This rail covers the shaft bearings and chains along one side of a roller-deck vehicle, carries the edges of the decks and guides the pallet. Sizes are from the centreline (x), mid-length (y) and the floor (z).

Bearing blocks fill x 230 to 255, tops at z 309 and inner top edges chamfered 2 mm, with M5 threads at x 242.5, y ±158.25 and ±791.25. Chains reach x 286 and z 300.5. Six rollers, 76 mm across with axes at z 262, fill x 166 to 216 at y ±158.25, ±474.75 and ±791.25.

The centre deck's underside is at z 280, with M4 screws at x 210, y ±270, ±600, ±670 and ±860. The side deck's is at z 258, with M4 screws at x 308, y ±150, ±400 and ±550. Two guide strips, 860 x 20 mm, face the pallet at z 299, their backs at x 226, with M3 screws at y ±41, ±301, ±561 and ±821. The end covers' inner faces are at y ±883. Side push is 320 N. Make 120 a year.

One folded hat section does all three jobs. Its top rests on the bearing blocks at z 309, its walls enclose the chains' upper runs, and its two flanges carry the decks at their different heights. The outer wall clears the chain by 3 mm.

I use 3 mm DC01, laser-cut, folded and powder coated. In that thickness an M3 thread has six turns, enough for the guide strips' eight screws in the inner wall. The deck screws get clinch nuts in fourteen 5.4 mm holes, because the decks come off for service.

The inner flange would run into the rollers, so it is notched 84 mm wide at each one, 4 mm clear on either side. The notch runs up into the wall to z 287, which also lets the shaft through. The rail is 1,762 mm long, 2 mm short of the cover at each end. The hole pattern is symmetrical, so the same piece turns round for the other side.

The part in FreeCAD (millimetres):

```python
"""Rail."""

import FreeCAD as App
import Part
from FreeCAD import Vector

HALF_L = 885
SKIN = 2
DECK = 260
MID_DECK = 282
RAIL_IN, RAIL_OUT, RAIL_TOP, RAIL_T = 226, 292, 312, 3
CLINCH_HOLE = 5.4
COVER_GAP = 2
INNER_ROW = 210
OUTER_ROW = 308
MID_SCREWS, END_SCREWS = (-600, -270, 270, 600), (670, 860)
WAIST_SCREWS, CORNER_SCREWS = (-150, 150), (400, 550)
ROLLER_D = 76
CHAIN_PITCH = 12.7
CHAIN_SLACK = 2
ROLLER_PITCH = 25 * CHAIN_PITCH - CHAIN_SLACK / 2
STATIONS = [(k - 2.5) * ROLLER_PITCH for k in range(6)]
BLOCK_X = 230
BLOCK_T = 25
GUIDE = (860, 20, 5)
GUIDE_Z = 299
GUIDE_SCREWS = (-390, -130, 130, 390)
CLEAR = {3: 3.4, 4: 4.5, 5: 5.5, 6: 6.6, 8: 9, 10: 11, 12: 13.5}
SIDES = (1, -1)


def bent(corners, t, radius):
    """Section in XZ of a sheet bent at right angles, from the corners of its mid-line and its inside radius."""
    points = [Vector(x, 0, z) for x, z in corners]
    ways = [(b - a).normalize() for a, b in zip(points, points[1:])]
    chains, starts, ends = [], [], []
    for s in SIDES:
        across = [Vector(-way.z, 0, way.x) * (s * t / 2) for way in ways]
        edges, start = [], points[0] + across[0]
        starts.append(start)
        for k in range(1, len(points) - 1):
            a, b = ways[k - 1], ways[k]
            corner = points[k] + across[k - 1] + across[k]
            r = radius if across[k - 1].dot(b) > 0 else radius + t
            end, after = corner - a * r, corner + b * r
            crown = end + b * r + (a - b).normalize() * r
            edges.append(Part.LineSegment(start, end).toShape())
            edges.append(Part.Arc(end, crown, after).toShape())
            start = after
        end = points[-1] + across[-1]
        edges.append(Part.LineSegment(start, end).toShape())
        ends.append(end)
        chains.append(edges)
    left, right = chains
    first, last = [Part.LineSegment(*pair).toShape() for pair in (starts, ends)]
    return Part.Face(Part.Wire(left + [last] + right[::-1] + [first]))


def holes(points, d, way):
    """Drills of diameter d that start at the points and run along the vector way."""
    return [Part.makeCylinder(d / 2, way.Length, Vector(*p), way) for p in points]


RAIL_STATIONS = [STATIONS[k] for k in (0, 2, 3, 5)]
INNER_NUTS = [(INNER_ROW, y) for y in MID_SCREWS] + [(INNER_ROW, s * y) for s in SIDES for y in END_SCREWS]
OUTER_NUTS = [(OUTER_ROW, y) for y in WAIST_SCREWS] + [(OUTER_ROW, s * y) for s in SIDES for y in CORNER_SCREWS]
BLOCK_MID, GUIDE_Y = BLOCK_X + BLOCK_T / 2, GUIDE[0] / 2 + 1


def make_rail():
    """The hat section over bearings and chains; its flanges carry the decks."""
    h = RAIL_T / 2
    inner, outer = MID_DECK - SKIN - h, DECK - SKIN - h
    half = HALF_L - SKIN - COVER_GAP
    section = bent([(INNER_ROW - 9, inner), (RAIL_IN + h, inner), (RAIL_IN + h, RAIL_TOP - h), (RAIL_OUT - h, RAIL_TOP - h), (RAIL_OUT - h, outer), (OUTER_ROW + 10, outer)], RAIL_T, 3)
    section.translate(Vector(0, -half, 0))
    part = section.extrude(Vector(0, 2 * half, 0))

    width = ROLLER_D + 8
    cuts = [Part.makeBox(50, width, 20, Vector(RAIL_IN - 45, y - width / 2, MID_DECK - 15)) for y in STATIONS]

    down = Vector(0, 0, -72)
    cuts += holes([(BLOCK_MID, y, RAIL_TOP + 1) for y in RAIL_STATIONS], CLEAR[5], down)
    cuts += holes([(x, y, RAIL_TOP + 1) for x, y in INNER_NUTS + OUTER_NUTS], CLINCH_HOLE, down)

    cuts += holes([(RAIL_IN - 1, s * GUIDE_Y + y, GUIDE_Z) for s in SIDES for y in GUIDE_SCREWS], 3, Vector(RAIL_T + 2, 0, 0))
    return part.cut(cuts)


result = make_rail()
Part.show(result)
```
